The part joins a small servo to a watertight camera drum and is also the drum's axle on that side.

- Datum: the drum's middle; x along the tilt axis toward the servo.
- Bearing: 10 × 15 × 4 mm, sealed, from x = 30 to 34. Its inner ring turns with this part, and measures 11.6 mm over its face.
- Drum: its end is at x = 29. An O-ring, 10 × 2 mm, sits in a 13 mm groove from x = 25.1 to 27.8. The drum is in two halves, split through the axis, which close round this part from x = 19 to the drum's end after it is in its bearing.
- Servo horn: flat face at x = 41, with two 2.2 mm holes 14 mm apart and a 3 mm centre hole.
- Torque: 0.39 N m peak, both ways. The servo's own sensor measures the angle, so no play is allowed between horn and drum.
- No water may pass along the axis.
- Outdoors, -20 to 40 °C. Make 100 a year.

No play and no leak settle this part: it is solid, and both of its joints are clamped. It is turned from 6061-T6, then milled and drilled, and anodised.

The inner end is a tongue 5 mm thick. It lies flat on the first half of the drum, and one screw through a 2.5 mm hole pulls it down. The tongue is 8.6 mm wide, so 0.39 N m asks 390 / 4.3 = 91 N of that screw.

The outer end is a flange, 20 mm across and 4 mm thick, with a 3 mm pilot that centres the horn. Two M2 screws 14 mm apart clamp it; the torque puts 390 / 14 = 28 N of shear on each.

Between them, the journal is 10 mm where the bearing is pressed on. The nose ahead of it is 9.96 mm, so it slides through the bearing, and the O-ring seals on it. A shoulder of 11.4 mm stops against the inner ring only.

The part in CadQuery (millimetres):

```python
"""Drive pivot. Solid, along z, which is the brief's x; z = 0 is the drum's middle. One screw clamps its tongue to the drum, and two clamp the servo's horn to its flange."""

import cadquery as cq

TAP_CLEAR = 2.5
TILT_BEARING = (10, 15, 4, 11.6)  # F6700, sealed
TILT_BEARING_X = 30
PIVOT_X = (19, 22, 24.15)  # inner end, a place not used here, end of the tongue's flats
PIVOT_NOSE_D = 9.96  # it slides through the bearing
PIVOT_SHOULDER = (11.4, 37)  # diameter, to
PIVOT_TONGUE = (5, 21.6)  # across its flats, and the place of the screw that clamps it to the drum
PIVOT_FLANGE = (20, 41)  # diameter, face
PIVOT_PILOT = (3, 1.2)  # centres the horn
TILT_HORN_SCREWS = [(s * 7, 0) for s in (-1, 1)]


def turned(outline):
    """A body of revolution about z through (radius, z) corners."""
    return cq.Workplane("XZ").polyline(outline).close().revolve(360, (0, 0), (0, 1))


def pivot_outline():
    """(radius, x) of the pivot, from the end in the drum to the bearing's shoulder."""
    nose, journal, seat = PIVOT_NOSE_D / 2, TILT_BEARING[0] / 2, TILT_BEARING_X + TILT_BEARING[2]
    return [(nose - 0.4, PIVOT_X[0]), (nose, PIVOT_X[0] + 1), (nose, TILT_BEARING_X - 1), (journal, TILT_BEARING_X - 0.5), (journal, seat), (PIVOT_SHOULDER[0] / 2, seat), (PIVOT_SHOULDER[0] / 2, PIVOT_SHOULDER[1])]


def pilot_outline():
    """(radius, x) of the pivot, from its outer end to the flange's rim."""
    (pilot, high), (flange, face) = PIVOT_PILOT, PIVOT_FLANGE
    return [(pilot / 2 - 0.3, face + high), (pilot / 2, face + high - 0.3), (pilot / 2, face), (flange / 2, face)]


(tongue, screw), flange = PIVOT_TONGUE, PIVOT_FLANGE[0]
pivot = turned([(0, PIVOT_X[0])] + pivot_outline() + [(flange / 2, PIVOT_SHOULDER[1])] + pilot_outline()[::-1] + [(0, PIVOT_FLANGE[1] + PIVOT_PILOT[1])])
flats = (
    cq.Workplane("XY", origin=(0, 0, PIVOT_X[2]))
    .pushPoints([(0, s * (tongue + flange) / 2) for s in (-1, 1)])
    .rect(flange, flange)
    .extrude(-10)
)
clamp_hole = cq.Workplane("XZ", origin=(0, 0, screw)).circle(TAP_CLEAR / 2).extrude(flange / 2, both=True)
horn_holes = (
    cq.Workplane("XY", origin=(0, 0, PIVOT_FLANGE[1]))
    .pushPoints(TILT_HORN_SCREWS)
    .circle(1)  # M2
    .extrude(-5)
)

result = pivot.cut(flats).cut(clamp_hole).cut(horn_holes)
```
